Polished fibre ends must stay clean from the factory until the plug is used. One cap covers each plug's ferrule and comes off by hand. Take the plug's nose face as zero, positive into the plug.

- Ferrule: ceramic, 1.249 mm across, standing 1.8 mm out of the nose. Its end face must not be touched.
- Nose: 4.47 mm square, with a round opening, 3.17 mm at the mouth and 3.1 at 3.4 mm depth.
- Ferrule holder inside: 1.9 mm across, starting at 3.15 mm. Don't press on it.
- The cap must stay on through coiling, packing and pulling in, and come off with a straight pull of finger and nail.
- Plugs may lie at 6.25 mm pitch, so keep within 6 mm across.
- Required: 320,000 a year.

The ferrule is round, smooth and accurate, so the cap grips that. It is moulded in soft TPE with a 1.05 mm bore, stretched 0.2 mm by the ferrule over most of the 1.8 mm that stands out of the nose. Inside the nose the bore opens to 1.5 mm, which leads the ferrule in and keeps the pull-off force down.

A 2.9 mm spigot reaches 2.5 mm into the opening and ends 0.65 mm short of the ferrule holder. The 3.5 mm neck stops on the nose face. The blind bore ends at -3.1 mm, so 1.3 mm of air remains in front of the polished end.

Outside, a 4.6 mm rim gives the fingernail an edge. The mould parts at this rim, where the cap is also gated, away from the bore.

The part in CadQuery (millimetres):

```python
"""Dust cap."""

from math import radians, tan
import cadquery as cq

DRAFT = 0.6
CAP_D, CAP_RIM, CAP_FLARE, CAP_NECK, CAP_OUT = 4.6, 0.7, 1, 3.5, 4.3
CAP_SPIGOT = 2.9
CAP_IN = 2.5
CAP_MOUTH = 1.5
CAP_BORE = 1.05
CAP_FLOOR = 1.2


def turned(*outline):
    """A solid of revolution about z, from (diameter, z) corners."""
    return (
        cq.Workplane("XZ")
        .polyline([(d / 2, z) for d, z in outline])
        .close()
        .revolve(360, (0, 0), (0, 1))
    )


def taper(length):
    """What a diameter gains by draft over that length."""
    return 2 * length * tan(radians(DRAFT))


rim, floor = CAP_RIM - CAP_OUT, CAP_FLOOR - CAP_OUT
cap = (
    turned((0, -CAP_OUT), (CAP_D, -CAP_OUT), (CAP_D, rim), (CAP_NECK + taper(CAP_OUT), rim + CAP_FLARE), (CAP_NECK, 0),
           (CAP_SPIGOT, 0), (CAP_SPIGOT - taper(CAP_IN), CAP_IN), (0, CAP_IN))
    .faces("<Z").edges().fillet(0.3)
    .faces(">Z").workplane(origin=(0, 0, CAP_IN))
    .cboreHole(CAP_BORE, CAP_MOUTH, CAP_IN, CAP_IN - floor)  # only the inner land grips the ferrule
)

result = cap
```
